- **Job:** underside, landing feet and battery housing of a 17 g toy quadcopter. 200,000 a year.
- **Datum:** seam centre, Z up, Y to the nose.
- **Motors:** 6 mm cans, 23.33 mm out on the diagonals, bottoms at Z −7.7. Paired 0.5 mm leads turn under each and rise 19.8 mm out.
- **Upper shell:** 4 mm radius collars round the motors, from the seam up, with lugs on their outer sides, radius 4.5 mm, 1.6 mm wide, Z 0 to 0.9. Its tail roof has its underside at Z −4.3.
- **Board:** underside at Z −0.8; 1.2 × 5 mm screws 15.2 mm out, heads seated at Z −2.4.
- **Battery:** 21 × 16 × 8 mm, Y −12.8 to 8.2, underside Z −13.7; needs air. Its nose and sides carry 1.5 mm foam. Two 1 mm leads leave rearwards at Z −10.75.
- **Nose insert:** 4.2 mm neck, Y 9.2 to 10.6 between 6 mm shoulders, axis Z −3.9, dropped in from above.
- **Front lamps:** (±6.75, 8.95), under the board, turned inwards 20°.
- **Marking:** identify the front-left and rear-right motors.
- **Abuse:** 1 m drops, 0.16 J.

Everything but the screws arrives from above, so the part is an open tray that a two-plate mould can release. ABS gives the toughness for drops and the spring for clips.

The battery lies on a 1.1 mm floor with six 9 × 1.2 mm air slots. At the tail a 16.4 mm wide tub surrounds it, with a slot for its leads.

A tapered cup holds each motor: four ribs grip the can's end, and a ledge 0.2 mm lower stops it. The cup's point is a foot, 0.6 mm below the belly, which keeps the slots open. A 2 mm groove with a flared mouth takes the leads.

Outside each cup stands a 0.9 mm bumper lip, slit free at both sides so that it springs over the lug. Its window runs out downwards and needs no slide.

Bulkheads support the board and hold the screw wells. The barrel slot and lamp windows open at the seam. Small pips mark the two motors.

The model, in CadQuery:

```python
"""Lower shell."""

import math
import cadquery as cq

SPACING = 33  # between neighbouring rotors
REACH = SPACING / math.sqrt(2)
WALL = 0.9
PLAY = 0.15  # between mouldings, which stray by 0.1
DRAFT = 1
SLOPE = math.tan(math.radians(DRAFT))
CLOCKWISE, ANTICLOCKWISE = 1, -1
ROTORS = {
    "front left": (135, CLOCKWISE, 49),
    "front right": (45, ANTICLOCKWISE, -26),
    "rear right": (-45, CLOCKWISE, 3),
    "rear left": (-135, ANTICLOCKWISE, -2),
}
BEARINGS = [bearing for bearing, _, _ in ROTORS.values()]
HULL_WAIST = 10.5
SKIN_STEPS = 30
FLOOR = -13.7  # under the cell, which has 1.4 to swell below the upper shell's tail roof
BAY_WALL = 1.1
BELLY = FLOOR - BAY_WALL
HULL = [(0, HULL_WAIST, 2.8, 3, 27), (-4, 10.4, 2.7, 2.9, 26.7), (-3.8, 10.45, 2.8, 1.2, 21), (-4.5, 10.4, 2.6, 1, 12.5),
        (-10.7, 10.3, 2.3, 1.4, 13.2), (-14.2, 10.3, 2.3, 1.7, 13), (BELLY, 8.7, 2, 1.5, 11)]
HULL_ROOM = [(0.3, 9.5, 1.95, 2.05, 26), (-3.45, 9.4, 1.85, 1.95, 25.7), (-2.85, 9.5, 2.1, 0.8, 20.3), (-3.85, 9.4, 1.95, 0.4, 11.9),
             (-10.5, 9.4, 1.6, 0.9, 12.5), (-13.4, 9.1, 1.6, 1.3, 11.8), (FLOOR, 8.3, 1.6, 1.3, 10.5)]
CAN_D = 6
CAN_L = 12
COLLAR_H = 5.2
MOTOR_Z = COLLAR_H - WALL
CUP_R, CUP_LEDGE, FOOT_Z = 4.1, MOTOR_Z - CAN_L - 0.2, BELLY - 0.6
SEAT_D, SEAT_H, SEAT_RIB_R = CAN_D - 0.1, 1.3, 0.5  # four crush ribs grip the can's lower end
LIP_R, LIP_ANGLE, LIP_TOP, LIP_ROOT = 5.1, 48, 2.4, -5.9
LIP_IN = LIP_R - WALL
VENT_ANGLE = 62  # the cup is open this far to each side, so that its lip can spring
LUG_W, LUG_H, CLIP = 1.6, 0.9, 0.3  # the collar's lug clips into a window of the lip
GROOVE_W, GROOVE_OUT, GROOVE_FLOOR = 2, 4.8, -10.4  # way for the motor's leads
FUNNEL_W, FUNNEL_H = 3.8, 2.4  # gathers the leads into the groove as the hull goes on
PIP_D = 1
PIP_H = 0.2
PIP_ON_BELLY = 9
BOARD_T = 0.8
SCREW_AT = 15.2
SCREW_L = 5
SCREW_HOLE = 1.4
SCREW_GRIP = 2.6  # of thread in the boss
SCREW_Z = SCREW_GRIP - SCREW_L
WELL_D = 2.85
WELL_MOUTH = -6.8
LED_X, LED_Y, LED_TOE = 6.75, 8.95, 20  # side-firing lamps at the board's edge, each turned in to face its window
LEDS = [(right * LED_X, front * LED_Y, front * right * LED_TOE + (0 if front > 0 else 180)) for front in (1, -1) for right in (-1, 1)]
LED_WINDOW_W, LED_WINDOW_H = 2.8, 2.8
CELL_L = 21
CELL_W = 16
CELL_FRONT = 8.2
CELL_REAR = CELL_FRONT - CELL_L
BAY_W, BAY_R, BAY_FROM, BAY_END = CELL_W + 0.4, 0.3, -7.5, -14
HOOD_FROM = -5
ROOF_TOP, ROOF_T = -3.3, 1
LEAD_SLOT_W, LEAD_SLOT_Z = 2.6, -11.6  # in the tub's rear wall
VENTS, VENT_L, VENT_W = (-7.8, -5.2, -2.6, 0, 2.6, 5.2), 9, 1.2
BARREL_Z = -3.9
NECK_D = 4.2
FLANGE_Y = 9.2


def on_arms(part, radius, bearings=BEARINGS):
    """The part on each arm, with its x pointing outwards."""
    places = [cq.Location((0, 0, 0), (0, 0, 1), bearing) * cq.Location((radius, 0, 0)) for bearing in bearings]
    return cq.Workplane().newObject([solid.moved(place) for place in places for solid in part.solids().vals()])


def polar(radius, angle):
    return radius * math.cos(math.radians(angle)), radius * math.sin(math.radians(angle))


def flared_block(length, width, height, draft):
    """A block from the XY plane to the height, widening by the draft on the way."""
    spread = 2 * abs(height) * math.tan(math.radians(draft))
    return (
        cq.Workplane()
        .rect(length, width)
        .workplane(offset=height)
        .rect(length + spread, width + spread)
        .loft(ruled=True)
    )


def blend(poles, t):
    """The row at t on the Bezier curve with these poles."""
    n = len(poles) - 1
    return tuple(sum(math.comb(n, k) * t ** k * (1 - t) ** (n - k) * pole[i] for k, pole in enumerate(poles)) for i in range(len(poles[0])))


def contour(z, waist, root, end, reach):
    """A level outline with four flat waists that sweep into four round-ended arms."""
    middle, armpit, corner = (waist / math.sqrt(2),) * 2, (waist * math.sqrt(2) - root, root), (reach, end)
    flank = [blend([middle, armpit, armpit, armpit, corner, corner, (reach, 0)], k / 9) for k in range(9)]
    round_arm = [(along, -across) for along, across in flank] + [(reach, 0)] + flank[:0:-1]
    points = []
    for bearing in (135, 225, 315, 45):
        c, s = polar(1, bearing)
        points += [(x * c - y * s, x * s + y * c) for x, y in round_arm]
    return (
        cq.Workplane(origin=(0, 0, z))
        .spline(points, periodic=True, parameters=list(range(len(points) + 1)), makeWire=True)
        .val()
    )


def skin(rows):
    return cq.Workplane(obj=cq.Solid.makeLoft([contour(*blend(rows, k / SKIN_STEPS)) for k in range(SKIN_STEPS + 1)]))


def sector(angle, radius, z0, z1):
    """A wedge about +x, reaching the angle to each side."""
    return (
        cq.Workplane("XZ")
        .polyline([(0, z0), (radius, z0), (radius, z1), (0, z1)])
        .close()
        .revolve(2 * angle, (0, 0, 0), (0, 1, 0))
        .rotate((0, 0, 0), (0, 0, 1), -angle)
    )


def keel(grow):
    """The groove for a motor's leads on the inner side of its cup, or the rib round it."""
    length, width, depth = GROOVE_OUT + 2 * grow, GROOVE_W + 2 * grow, grow - GROOVE_FLOOR
    narrowing = 2 * depth * math.tan(math.radians(DRAFT * 0.6))
    return (
        cq.Workplane()
        .center(-GROOVE_OUT / 2, 0)
        .slot2D(length, width)
        .workplane(offset=-depth)
        .slot2D(length - narrowing, width - narrowing)
        .loft(ruled=True)
        .faces("<Z")
        .edges()
        .fillet(0.5 + grow)
    )


def funnel():
    """The flared mouth of the groove, in the cup's wall."""
    return (
        cq.Workplane("YZ", origin=(-GROOVE_OUT + 0.4, 0, 0))
        .polyline([(-FUNNEL_W / 2, 0), (-GROOVE_W / 2 + 0.1, -FUNNEL_H), (GROOVE_W / 2 - 0.1, -FUNNEL_H), (FUNNEL_W / 2, 0)])
        .close()
        .extrude(GROOVE_OUT / 2)
    )


def cup():
    """The bullet under a motor; its point is the foot."""
    shoulder = (CUP_R + CUP_LEDGE * SLOPE * 0.7, CUP_LEDGE)
    return (
        cq.Workplane("XZ")
        .moveTo(0, FOOT_Z)
        .lineTo(0, 0)
        .lineTo(CUP_R, 0)
        .lineTo(*shoulder)
        .bezier([shoulder, (shoulder[0] - 0.05, CUP_LEDGE - 3), (2.2, FOOT_Z), (0.7, FOOT_Z)])
        .close()
        .revolve(360, (0, 0, 0), (0, 1, 0))
    )


def cup_room():
    """Room for the motor, with the crush ribs and the ledge at its cap and a hollow foot."""
    bore = CUP_R - WALL
    room = (
        cq.Workplane("XZ")
        .polyline([(0, 0), (0, FOOT_Z + WALL), (0.7, FOOT_Z + WALL), (1.55, FOOT_Z + 2), (2.5, GROOVE_FLOOR + 0.3), (2.6, CUP_LEDGE),
                   (bore + CUP_LEDGE * SLOPE * 0.7, CUP_LEDGE), (bore, 0)])
        .close()
        .revolve(360, (0, 0, 0), (0, 1, 0))
    )
    crush_rib = (
        cq.Workplane("XZ")
        .polyline([(0, 0), (SEAT_RIB_R, 0), (SEAT_RIB_R, SEAT_H), (0.2, SEAT_H + 0.6), (0, SEAT_H + 0.6)])
        .close()
        .revolve(360, (0, 0, 0), (0, 1, 0))
        .translate((SEAT_D / 2 + SEAT_RIB_R, 0, CUP_LEDGE))
    )
    for angle in (45, 135, 225, 315):
        room = room.cut(crush_rib.rotate((0, 0, 0), (0, 0, 1), angle))
    # pad behind the window of the clip
    pad = flared_block(2 * WALL + 1, CAN_D, FOOT_Z - CUP_LEDGE, DRAFT).translate((bore, 0, CUP_LEDGE))
    return room.cut(pad)


def clip_window():
    """The slot through a lip that takes the collar's lug; it also lets air to the motor."""
    return flared_block(2.6, LUG_W + 2 * PLAY, FOOT_Z - 2, DRAFT * 0.6).translate((LIP_IN, 0, LUG_H + PLAY))


def lip():
    """The bumper on the outer side of a pod, with a lead-in at its top for the collar's lug."""
    lean, spread = SLOPE * 0.6, LIP_ANGLE + 2
    root = (LIP_IN - lean * (LIP_TOP - LIP_ROOT), LIP_ROOT)
    points = [(LIP_IN + CLIP + 0.1, LIP_TOP), (LIP_IN, LIP_TOP - 0.6), root, (CUP_R - 0.6, LIP_ROOT), (CUP_R - 0.6, LIP_ROOT - 2.8),
              (LIP_R - 0.3, LIP_ROOT - 1), (LIP_R + lean * LIP_ROOT, LIP_ROOT), (LIP_R, 0), (LIP_R - lean * LIP_TOP, LIP_TOP)]
    profile = (
        cq.Sketch()
        .polygon(points + points[:1])
        .vertices(cq.selectors.NearestToPointSelector((root[0], root[1], 0)))
        .fillet(WALL / 2)
    )
    return (
        cq.Workplane("XZ")
        .placeSketch(profile)
        .revolve(2 * spread, (0, 0, 0), (0, 1, 0))
        .rotate((0, 0, 0), (0, 0, 1), -spread)
    )


def lip_room():
    """Where the lip stands, the cup has no wall of its own."""
    return sector((LIP_ANGLE + VENT_ANGLE) / 2, LIP_IN + 0.1, LIP_ROOT, 1)


def lip_slits():
    """The two slits between lip and cup."""
    height = LIP_TOP - LIP_ROOT + 1
    corners = [polar(radius, angle) for radius, angle in
               ((CUP_R - 1.5, LIP_ANGLE), (LIP_R + 0.3, LIP_ANGLE + 0.5), (LIP_R + 0.3, VENT_ANGLE), (CUP_R - 1.5, VENT_ANGLE + 3))]
    bottom = cq.Workplane(origin=(0, 0, LIP_ROOT)).polyline(corners).close().val()
    top = bottom.offset2D(height * math.tan(math.radians(DRAFT * 0.6)), "intersection")[0].moved(cq.Location((0, 0, height)))
    return cq.Workplane(obj=cq.Solid.makeLoft([bottom, top], True)).mirror("XZ", union=True)


def tub(grow, front):
    """The tail of the cell's bay, open upwards: its room, or that room grown by a wall."""
    rear = CELL_REAR - 0.05 - grow
    return (
        flared_block(BAY_W + 2 * grow, front - rear, grow - FLOOR, DRAFT * 0.7)
        .translate((0, (front + rear) / 2, FLOOR - grow))
        .edges("not >Z")
        .filter(lambda edge: edge.Center().y < front - 0.1)
        .fillet(BAY_R + grow)
    )


def rim_notches():
    """All that is open to the seam: the slot for the barrel, the nose lamps' windows, the seat of the upper shell's tail roof and the slot for the cell's leads."""
    slot, seat, half = (NECK_D + PLAY) / 2, ROOF_TOP - ROOF_T - 0.05, BAY_W / 2 - FLOOR * SLOPE * 0.7 + 0.02
    notches = (
        cq.Workplane("XZ", origin=(0, FLANGE_Y - 0.3, 0))
        .moveTo(-slot, BARREL_Z)
        .threePointArc((0, BARREL_Z - slot), (slot, BARREL_Z))
        .lineTo(slot + 0.1, 1)
        .lineTo(-slot - 0.1, 1)
        .close()
        .extrude(-2)
    )
    lead_r = LEAD_SLOT_W / 2
    side = [(lead_r + 0.1, seat - 0.5), (lead_r + 0.6, seat), (half - 0.05, seat), (half + 0.01, 1)]
    tail = (
        cq.Workplane("XZ", origin=(0, CELL_REAR + 0.6, 0))
        .moveTo(-lead_r, LEAD_SLOT_Z + lead_r)
        .threePointArc((0, LEAD_SLOT_Z), (lead_r, LEAD_SLOT_Z + lead_r))
        .polyline(side + [(-x, z) for x, z in reversed(side)], includeCurrent=True)
        .close()
        .extrude(CELL_REAR - BAY_END + 1.2)
    )
    notches = notches.union(tail)
    for x, y, turn in LEDS:
        if y > 0:
            window = (
                cq.Workplane()
                .box(LED_WINDOW_W, 2.2, 2 * LED_WINDOW_H)
                .translate((0, 1.9, 0))
                .rotate((0, 0, 0), (0, 0, 1), turn)
                .translate((x, y, 0))
            )
            notches = notches.union(window)
    return notches


def floor_slots():
    """Cooling slots under the cell."""
    return (
        cq.Workplane(origin=(0, 0, BELLY - 0.3))
        .pushPoints([(0, y) for y in VENTS])
        .slot2D(VENT_L, VENT_W)
        .extrude(FLOOR - BELLY + 0.6)
    )


def well_rim():
    """The rim round a screw's well, cut off along the slope of the arm."""
    radius = WELL_D / 2 + WALL
    below = cq.Workplane(cq.Plane(origin=(0, 0, WELL_MOUTH), normal=(-0.6, 0, 1))).rect(20, 20).extrude(-20)
    return (
        cq.Workplane("XZ")
        .polyline([(0, SCREW_Z), (radius + 8 * SLOPE * 0.6, SCREW_Z), (radius, SCREW_Z - 8), (0, SCREW_Z - 8)])
        .close()
        .revolve(360, (0, 0, 0), (0, 1, 0))
        .cut(below)
    )


def screw_well():
    return (
        cq.Workplane("XZ")
        .polyline([(0, 0), (SCREW_HOLE / 2, 0), (SCREW_HOLE / 2, SCREW_Z), (WELL_D / 2, SCREW_Z),
                   (WELL_D / 2 + 12 * SLOPE * 0.6, SCREW_Z - 12), (0, SCREW_Z - 12)])
        .close()
        .revolve(360, (0, 0, 0), (0, 1, 0))
    )


def pip():
    return (
        cq.Workplane("XZ")
        .polyline([(0, BELLY), (PIP_D / 2, BELLY), (PIP_D / 2 - PIP_H, BELLY - PIP_H), (0, BELLY - PIP_H)])
        .close()
        .revolve(360, (0, 0, 0), (0, 1, 0))
    )


def make_lower_shell():
    # bulkhead round the screw's well; the board lies on it
    rib = flared_block(WELL_D + 2 * WALL + 0.2, 9, FLOOR, DRAFT * 0.6).translate((0, 0, -BOARD_T))
    room = skin(HULL_ROOM).cut(on_arms(rib, SCREW_AT))
    return (
        skin(HULL)
        .union(tub(BAY_WALL, HOOD_FROM))
        .union(on_arms(keel(WALL), REACH))
        .union(on_arms(well_rim(), SCREW_AT))
        .cut(room)
        .union(on_arms(cup(), REACH))
        .cut(on_arms(cup_room(), REACH))
        .cut(on_arms(keel(0), REACH))
        .cut(on_arms(funnel(), REACH))
        .cut(on_arms(lip_room(), REACH))
        .union(on_arms(lip(), REACH))
        .cut(on_arms(lip_slits(), REACH))
        .cut(on_arms(clip_window(), REACH))
        .cut(tub(0, BAY_FROM))
        .cut(rim_notches())
        .cut(floor_slots())
        .cut(on_arms(screw_well(), SCREW_AT))
        .union(on_arms(pip(), PIP_ON_BELLY, [bearing for bearing, sense, _ in ROTORS.values() if sense == CLOCKWISE]))
    )


result = make_lower_shell()
```
